We need the pin on which an outer finger link turns, in a prosthetic hand that gets wet. Take the finger's middle as zero. The outer link's eye runs from -4.4 to +4.4 mm and has a 4.85 mm bore. The inner link carries the pin in two nylon cheeks with 4.8 mm bores. One starts at +4.6 mm, and its hole is blind, ending at +7.6 mm. The other runs from -5.2 mm to the flank at -8.5 mm, where the pin goes in and mustn't stand out.

It has to stay put both ways without being forced into the nylon, and come out again for service. Besides the open end, the only access is from the palm side, into the 0.8 mm gap between eye and cheek. A knock at the fingertip tilts the eye with 2.0 N m. Quantity: 180 a year.

Stainless 303 turns well and stands sweat. I start from ground 3/16 inch bar, 4.76 mm, because its surface is already a bearing and the lathe only has to face, chamfer and groove it.

The length is 15.6 mm: 0.3 mm under the open flank, and 0.2 mm short of the blind end. That gives roughly 3 mm of bearing in each cheek.

The 0.8 mm gap is the place to hold it. A groove 3.2 mm across and 0.65 mm wide, 11.9 mm from the leading end, takes a standard E-clip of 0.6 mm. Trapped between eye and cheek, the clip stops the pin both ways, and with it off the pin slides out.

The open end lies under the flank because the clip has 0.2 mm of play in the gap and 0.05 mm in its groove, and half of that lets the pin slide 0.125 mm outward. A flush pin of 15.9 mm would then stand out by as much; this one stays 0.175 mm under the flank.

The groove is the weak section. The middles of the two bearings are about 12.7 mm apart, so the knock loads each with 2,000 / 12.7 = 157 N. That acts 2.2 mm from the groove's far wall, where the modulus is 3.2 mm³: about 110 MPa, which the steel carries.

The part in OpenSCAD (millimetres):

```openscad
// Grooved hinge pin large. The origin lies on its leading end, 7.4 mm past the finger's middle; z runs toward the open flank.

$fn = 96;

EDGE = 0.3;  // lead-in chamfers
width = 17;
pin = 15.9;
eye = 8.8;
PIN_D = 4.76;
// the flank behind the pin's hole; room behind the pin; play beside an eye
PIN_SKIN = 0.9;
PIN_SPARE = 0.2;
SIDE_GAP = 0.2;
PIN_SUNK = 0.3;  // the open end lies so far under the flank, so that the clip's play can't bring it out
CLIP_GROOVE = 3.2;
CLIP_T = 0.6;
CLIP_PLAY = 0.05;

// How far the middle joint's pin goes in, past the link's middle.
pin_end = width / 2 - PIN_SKIN - PIN_SPARE;

// The clip's face toward the eye.
clip_x = -eye / 2 - SIDE_GAP / 2;

// The near wall of the clip's groove, from the pin's leading end.
groove_at = pin_end - clip_x - CLIP_PLAY / 2;

module hinge_pin() {
    r = PIN_D / 2;
    length = pin - PIN_SUNK;

    rotate_extrude()
        difference() {
            polygon([
                [0, 0],
                [r - EDGE, 0],
                [r, EDGE],
                [r, length - EDGE],
                [r - EDGE, length],
                [0, length]
            ]);
            translate([CLIP_GROOVE / 2, groove_at])
                square([PIN_D, CLIP_T + CLIP_PLAY]);
        }
}

hinge_pin();
```
